The towing head hangs from a tube at the top of the stern frame and may swing only 85°. At each end of its hub I need an arm that carries the stop pin and also holds up the head's sheet cover.

Datum is the swing axis. The hub is an aluminium sleeve, 80 mm outside. The stop pin is an M12 cap screw, 85 mm straight below the axis, with a lock nut on the arm's inner face; its 18 mm head runs in a slot on the frame's leg. The slotted plate stands 4.8 mm outside the arm. The cover rests 57 mm above the axis on M5 screws, 46 mm ahead and 46 mm behind. Its skirts leave 124 mm between them.

With the line streaming aft at full pull, the stops take 5.4 kN, and one arm may get all of it. Sea spray. Two a boat, so 24 a year.

One arm must take 5.4 kN at 85 mm from the axis, a twist of 460 N m. I use a flat plate, 9.53 mm thick, that slips over the sleeve through an 80.1 mm hole and is welded round it. That weld is 251 mm long; with a 3.5 mm throat it sees about 13 MPa from the twist.

The pin sits in a 12.2 mm hole and bears on the plate with 5,400 / (12 x 9.53) = 47 MPa. The slot meets its 12 mm high head between 4.8 and 12 mm outside the plate, so the push also tips the pin, with 5.4 x 8.4 = 45 N m. To keep the head flat on the plate, the lock nut must draw it down with 14 kN, which a stainless M12 can give. There are 12 mm of metal below the hole.

The upper part is 112 mm wide, which leaves 16 mm beside the sleeve and 6 mm to each skirt of the cover. Below, it narrows to 40 mm at its foot. The top edge is flat, and the plate is thick enough to be tapped M5 from the edge, so the cover needs no brackets.

It is laser-cut from 5052-H32 and painted after welding.

CAD program (FreeCAD, mm):

```python
"""Stop arm. Carries the cover, and the screw whose head is the stop pin.

x runs aft and z up, both from the boat's origin: the swing axis lies along y at LEG_TOP. y = 0 is the middle of the plate."""

import FreeCAD as App
import Part
from FreeCAD import Vector

LIGHT = 3.04
THICK = 9.53
LEG_TOP = (6655, 2875)
HEAD_HALF = 95
STOP_R = 85
SIDES = (-1, 1)


def outline(*corners, radius):
    points = [Vector(u, -THICK / 2, w) for u, w in corners]
    face = Part.Face(Part.makePolygon(points + points[:1]))
    plate = face.extrude(Vector(0, THICK, 0))
    return plate.makeFillet(radius, [e for e in plate.Edges if e.BoundBox.YLength > THICK / 2])


def holes(d, *centres):
    return [Part.makeCylinder(d / 2, THICK + 2, Vector(u, -THICK / 2 - 1, w), Vector(0, 1, 0)) for u, w in centres]


HEAD_SLEEVE = (80, 60)
HEAD_TOP = 2935
STOP_PIN_AT = (LEG_TOP[0], LEG_TOP[1] - STOP_R)
STOP_ARM_Y = HEAD_HALF - THICK / 2
CAP_SCREWS = [(LEG_TOP[0] + t * 46, s * STOP_ARM_Y) for s in SIDES for t in SIDES]

(x, z), top = LEG_TOP, HEAD_TOP - LIGHT
arm = outline((x - 56, top), (x - 56, z - 20), (x - 20, z - STOP_R - 18), (x + 20, z - STOP_R - 18), (x + 56, z - 20), (x + 56, top), radius=4)
arm = arm.cut(holes(HEAD_SLEEVE[0] + 0.1, LEG_TOP) + holes(12.2, STOP_PIN_AT))
arm = arm.cut([Part.makeCylinder(2.5, 14, Vector(u, 0, top - 14)) for u, _ in CAP_SCREWS[:2]])

result = arm
Part.show(result)
```
